- Two of these join the sides of an aquarium cabinet at the rear, one at the top and one at the bottom. The upper one props the top plate.
- Load: 400 N spread along the upper edge; it may sag 1 mm at most.
- Datum: centre of the rail, x along it, z up.
- The sides' inner faces are at x = ±284. From each stand a bolt for a 15 mm furniture cam (cam axis 34 mm from the face) at z = 0, and 8 mm dowels, 20 mm long, at z = ±32, all in the rail's mid-plane.
- The upper rail carries a wall bracket behind, on 3.5 mm wood screws at x = 0, z = -16 and -38, and a cord clamp in front, on one such screw at x = 120, z = 14.
- The back is 803 mm high, and at least 500 mm must stay open between the rails for hoses.
- Damp air. 40,000 a year, all alike.

A rail on edge is stiff for its weight. At 568 x 100 x 16 mm in MDF (2,500 MPa), 400 N spread along it gives a sag of 0.3 mm. A 60 mm rail would sag 1.3 mm and miss the limit. Two 100 mm rails leave 603 mm open for the hoses.

The height also suits the joint. The dowels at ±32 mm keep 14 mm of board between their holes and the rail's edges, and together they stop the rail from turning about its single bolt. One cam bore at each end, 12.5 mm deep, leaves 3.5 mm of board.

Upper and lower rails are the same piece. The lower one carries three unused 2.5 mm pilots, which is simpler than keeping two kinds apart in the carton. The bracket's pilots enter from behind and the clamp's from the front, 120 mm apart along the rail.

The rails are sawn from moisture-resistant MDF, bored and lacquered.

CAD program (CadQuery, mm):

```python
"""Back rail, laid flat: its front face is at z = 0 with the board below it, and the brief's z (up) is y here."""

import cadquery as cq

WIDTH = 610
BOARD = 16
EDGE = 0.5  # chamfer round both faces of each panel
OVERHANG = 3  # of the plates at the ends; at the rear too
REVEAL = 2  # the sides stand in behind the fronts
RAIL_H = 100
BRACKET_SCREWS = [(0, -38), (0, -16)]  # from the middle of the upper rail
FRONT_OUT = WIDTH / 2 - OVERHANG
SIDE_IN = FRONT_OUT - REVEAL - BOARD  # inner face of a side
CAM_D, CAM_DEEP, CAM_EDGE = 15, 12.5, 34
PASSAGE = 8
DOWEL_D = 8
DOWEL_L = 30
DOWEL_IN = 10
BORE_DEEP = 12.5  # blind bores in a face
PILOT = 2.5  # for 3.5 mm wood screws
RAIL_DOWEL = 32
CLAMP_X = 120
CLAMP_SCREW = 14
BOTH = (-1, 1)

inner_face = cq.Workplane("XY")
outer_face = cq.Workplane("XY", origin=(0, 0, -BOARD))

rail = (
    cq.Workplane("XY")
    .box(2 * SIDE_IN, RAIL_H, BOARD, centered=(True, True, False))
    .translate((0, 0, -BOARD))
    .faces("|Z")
    .edges()
    .chamfer(EDGE)
)

rail = (
    rail.copyWorkplane(inner_face)
    .pushPoints([(CLAMP_X, CLAMP_SCREW)])
    .circle(PILOT / 2)
    .cutBlind(-BORE_DEEP)
    .copyWorkplane(inner_face)
    .pushPoints([(s * (SIDE_IN - CAM_EDGE), 0) for s in BOTH])
    .circle(CAM_D / 2)
    .cutBlind(-CAM_DEEP)
    .copyWorkplane(outer_face)
    .pushPoints(BRACKET_SCREWS)
    .circle(PILOT / 2)
    .cutBlind(BORE_DEEP)
)

for s in BOTH:
    end = cq.Workplane("YZ", origin=(s * SIDE_IN, 0, -BOARD / 2))
    rail = (
        rail.copyWorkplane(end)
        .circle(PASSAGE / 2)
        .cutBlind(-s * CAM_EDGE)
        .copyWorkplane(end)
        .pushPoints([(-RAIL_DOWEL, 0), (RAIL_DOWEL, 0)])
        .circle(DOWEL_D / 2)
        .cutBlind(-s * (DOWEL_L - DOWEL_IN + 1))
    )

result = rail
```
